A small bus needs a side member behind each rear wheel, to close the frame's edge and carry a boarding step. Distances run rearward from the axle and up from the road.
- At the front it meets the wheel housing, a cylinder of 327 mm outer radius, centred on the axle line 335 mm up.
- At the rear it meets the flat face of a 60 × 60 mm end beam, 1,032 mm back, whose top is 440 mm up.
- A 40 × 60 mm outrigger, level with that beam, meets its inner side 530 mm back.
- Two 30 mm square step hangers meet its underside, 490 and 820 mm back.
- A person on the step's edge loads it with 1.7 kN downward and 1.1 kN outward, at worst through one hanger.
- A 2 mm skin and a 3 mm trim are fixed to its outer side with 4.8 mm blind rivets, at most 350 mm apart.
- One part must fit both sides. Twenty a year.

The end beam and the outrigger are both 60 mm high, so I use 60 × 60 × 3 box section in S355, and all three lie flush for welding. Between outrigger and end beam the span is 502 mm. With the whole load on the rear hanger, the two bending moments of about 200 and 140 N m give roughly 30 MPa, so stiffness and weld access matter more than strength.

The front end has to meet a curve. At the sill's mid-height, 75 mm above the arch's centre, the housing slopes by asin(75 / 327) = 13.3°. One straight mitre at that angle follows it closely enough to weld. The rear end is square, and the piece is 714 mm long on its centre line.

Three 5 mm rivet holes sit 277 mm apart, 80 mm from the ends. They go through both side walls, so the same piece serves left and right.

The model, in CadQuery:

```python
"""Rear sill. z runs rearward from midway between the axles, 1,260 mm ahead of the rear one; x points up from the sill's mid-height, 410 mm above the road."""

import math
import cadquery as cq

WHEELBASE = 2520
AXLE_X = WHEELBASE / 2
TAIL_X = -2352
FRAME_Z = 440
ARCH_R = 325
ARCH_Z = 335
ARCH_T = 2
RIVET_HOLE = 5
SILL = (60, 60, 3, 6)
SILL_Z = FRAME_Z - SILL[1] / 2


def box_section(w, h, wall, r, start, end):
    stock = cq.Workplane("XY", origin=(0, 0, start))
    length = end - start
    outside = stock.rect(w, h).extrude(length).edges("|Z").fillet(r)
    inside = stock.rect(w - 2 * wall, h - 2 * wall).extrude(length).edges("|Z").fillet(r - wall)
    return outside.cut(inside)


HOUSING_R = ARCH_R + ARCH_T
SILL_MITRE = math.degrees(math.asin((SILL_Z - ARCH_Z) / HOUSING_R))
SILL_GAP = math.sqrt(HOUSING_R ** 2 - (SILL_Z - ARCH_Z) ** 2)  # from an axle to the ends of the sills


def sill_rivets(start, end):
    count = round((end - start) / 330)
    return [start + 80 + k * (end - start - 160) / count for k in range(count + 1)]


start, end = AXLE_X + SILL_GAP, -TAIL_X - SILL[0]
spare = 40
w = SILL[0]
rise = w * math.tan(math.radians(SILL_MITRE))

# The mitred front end, seen from the side
side = (
    cq.Workplane("XZ")
    .polyline([(-w, start + rise), (w, start - rise), (w, end + spare), (-w, end + spare)])
    .close()
    .extrude(SILL[1], both=True)
)

rivet_holes = (
    cq.Workplane("XZ")
    .pushPoints([(0, z) for z in sill_rivets(start, end)])
    .circle(RIVET_HOLE / 2)
    .extrude(60, both=True)
)

result = box_section(*SILL, start - spare, end).intersect(side).cut(rivet_holes)
```
